- Drives one rear wheel of a small rock crawler from the gear in the middle of the axle.
- Distances are from the axle's middle, outward.
- Gear: a 2 mm square socket out to 3.35 mm, then a round 2.9 mm mouth to the gear's face at 4.65.
- The axle tube has a 5.4 mm bore.
- Outer bearing, 3 x 6 x 2: from 43.6 to 45.6. It must come out of the tube with the shaft.
- Wheel hub: 3 mm bore from 45.6 to 52.4, driven by a 1 mm cross pin at 50.5.
- The wheel has a 3 mm centre hole and a web of 0.8 to 1.6 mm. It sits against the hub under an M2 nut.
- Torque: 0.1 N m, all of it on this wheel at worst.
- Two per vehicle, 400 a year. Grease at the inner end, grit at the outer.

The gear's socket leaves room for only a 2 mm square, so a strong steel gives it margin: 42CrMo4, bought hardened and tempered. Each end is turned in a collet, then the square is milled and the pin hole drilled. Blackening gives some protection from rust.

The square is 1.95 mm across and sees 100 / (0.208 x 1.95³) = 65 MPa in shear. The square's pointed end enters the gear's mouth before it has to line up, and the mouth guides its corners to the socket. There the square centres the shaft, with 0.025 mm of play a side; the round 2.8 mm section behind it has 0.05 mm and doesn't touch. The shoulder stops 0.15 mm short of the gear, so the shaft never presses on it.

Between the ends the shaft is 4.4 mm, 0.5 mm clear of the tube all round. The bearing is pressed on a 3.004 mm journal against a shoulder and leaves the tube with the shaft. The 2.96 mm hub seat runs 0.5 mm past the hub's face to centre the wheel. The M2 thread ends at 57.4 mm.

The part in CadQuery (millimetres):

```python
"""Rear shaft."""

import cadquery as cq

M2 = (2, 0.4)
PIN_D = 1
LEAD_IN = 0.2
WHEEL_SQUARE = 2
BEARING_BORE = 3
BEARING_W = 2
PRESS_JOURNAL_D = BEARING_BORE + 0.004
WHEEL_BEARING_Y = 2.45
AXLE_END = 45.6
SHAFT_D, END_FLOAT, HUB_SEAT_D = 4.4, 0.15, 2.96
SQUARE_FROM, SQUARE_TO, SQUARE_PLAY, SHAFT_PILOT_D, SHAFT_POINT = 0.2, 3.6, 0.05, 2.8, 0.7
WHEEL_SEAT_TO = 52.9  # stands proud of the wheel hub and centres the wheel by its 3 mm hole
REAR_STUB = (PRESS_JOURNAL_D, 57.4)
THREAD_RELIEF, THREAD_CORE_D = 0.9, 1.5
HUB_PIN_Y = 50.5

WHEEL_END = WHEEL_BEARING_Y + BEARING_W + LEAD_IN
SHAFT_SHOULDER = WHEEL_END + END_FLOAT
SHAFT_INNER_END = [(0, SQUARE_FROM), (SHAFT_PILOT_D / 2 - SHAFT_POINT, SQUARE_FROM), (SHAFT_PILOT_D / 2, SQUARE_FROM + SHAFT_POINT), (SHAFT_PILOT_D / 2, SHAFT_SHOULDER),
                   (SHAFT_D / 2 - LEAD_IN, SHAFT_SHOULDER), (SHAFT_D / 2, SHAFT_SHOULDER + LEAD_IN)]


def wheel_end(shoulder, stub):
    """Corners (radius, y) of a shaft from its outer bearing's shoulder to the tip of its thread."""
    (journal_d, tip), seat_to, core = stub, WHEEL_SEAT_TO, THREAD_CORE_D / 2
    return [(journal_d / 2, shoulder), (journal_d / 2, AXLE_END), (HUB_SEAT_D / 2, AXLE_END + LEAD_IN), (HUB_SEAT_D / 2, seat_to - LEAD_IN),
            (HUB_SEAT_D / 2 - LEAD_IN, seat_to), (core, seat_to), (core, seat_to + THREAD_RELIEF), (M2[0] / 2, seat_to + THREAD_RELIEF),
            (M2[0] / 2, tip - LEAD_IN), (M2[0] / 2 - LEAD_IN, tip), (0, tip)]


def square_end():
    return (
        cq.Workplane("XZ", origin=(0, SQUARE_TO, 0))
        .circle(SHAFT_D)
        .rect(WHEEL_SQUARE - SQUARE_PLAY, WHEEL_SQUARE - SQUARE_PLAY)
        .extrude(SQUARE_TO)
    )


shaft = (
    cq.Workplane("XY")
    .polyline([*SHAFT_INNER_END, (SHAFT_D / 2, AXLE_END - BEARING_W), *wheel_end(AXLE_END - BEARING_W, REAR_STUB)])
    .close()
    .revolve(360, (0, 0, 0), (0, 1, 0))
)
hub_pin_hole = cq.Workplane("YZ", origin=(-SHAFT_D, HUB_PIN_Y, 0)).circle(PIN_D / 2).extrude(2 * SHAFT_D)

result = shaft.cut(square_end()).cut(hub_pin_hole)
```
